- Links a long piston rod to the carriage that it pulls, without forcing the two into line.
- Rod: 25 mm, ending in a shoulder and an M20 × 1.5 thread, 40 mm long.
- Carriage: an aluminium web, 18 mm thick, with a 29 mm hole.
- On the far side of the web: a steel washer 37 × 3 mm and a 10 mm nut, tightened hard.
- The rod's end may lie up to 1.3 mm off the hole's middle, in any direction.
- Pull: up to 1.8 kN in use, and an estimated 6 kN for an instant when the carriage is stopped in an emergency; small push the other way.
- Play along the rod: under 1 mm, so that it doesn't knock.
- One per machine, 120 machines a year.

The nut has to be tight, yet the carriage must stay free. So the nut clamps the washer against this sleeve and the sleeve against the rod's shoulder, and the web sits loosely between.

The body is 25 mm across in the 29 mm hole, giving 2 mm of float each way against the 1.3 needed. It is 18.5 mm long, so the web has 0.5 mm of play. A flange, 37 mm across and 3.5 thick, covers the hole on the rod's side and takes the push. The washer takes the pull: 6 kN on about 415 mm² is 14 MPa, easy for aluminium.

With washer and nut the stack is 35 mm, which leaves 5 mm of thread showing. The 20.3 mm bore slips over the thread. I turn it from C45, so that the clamped end faces don't settle, and black it.

The part in build123d (millimetres):

```python
"""Rod sleeve."""

from build123d import *

ROD_D = 25
COUPLING_WEB = 18  # the rod pulls on this web through a sleeve that floats in it
COUPLING_PLAY = 0.5
SLEEVE_FLANGE_D, SLEEVE_FLANGE_T = 37, 3.5
SLEEVE_BORE = 20.3


def outline(points, plane=Plane.XZ):
    with BuildSketch(plane) as sketch:
        Polygon(*points, align=None)
    return sketch.sketch


def flanged_section(bore, body, length, flange, thickness):
    """A bush that stands on its flange."""
    a, b, c, top, edge = bore / 2, body / 2, flange / 2, thickness + length, 0.3
    return [(a, edge), (a + edge, 0), (c - edge, 0), (c, edge), (c, thickness - edge), (c - edge, thickness), (b, thickness), (b, top - edge),
            (b - edge, top), (a + edge, top), (a, top - edge)]


SLEEVE_L = SLEEVE_FLANGE_T + COUPLING_PLAY + COUPLING_WEB
ROD_SLEEVE = flanged_section(SLEEVE_BORE, ROD_D, SLEEVE_L - SLEEVE_FLANGE_T, SLEEVE_FLANGE_D, SLEEVE_FLANGE_T)

with BuildPart() as part:
    revolve(outline(ROD_SLEEVE), Axis.Z)

result = part.part
```
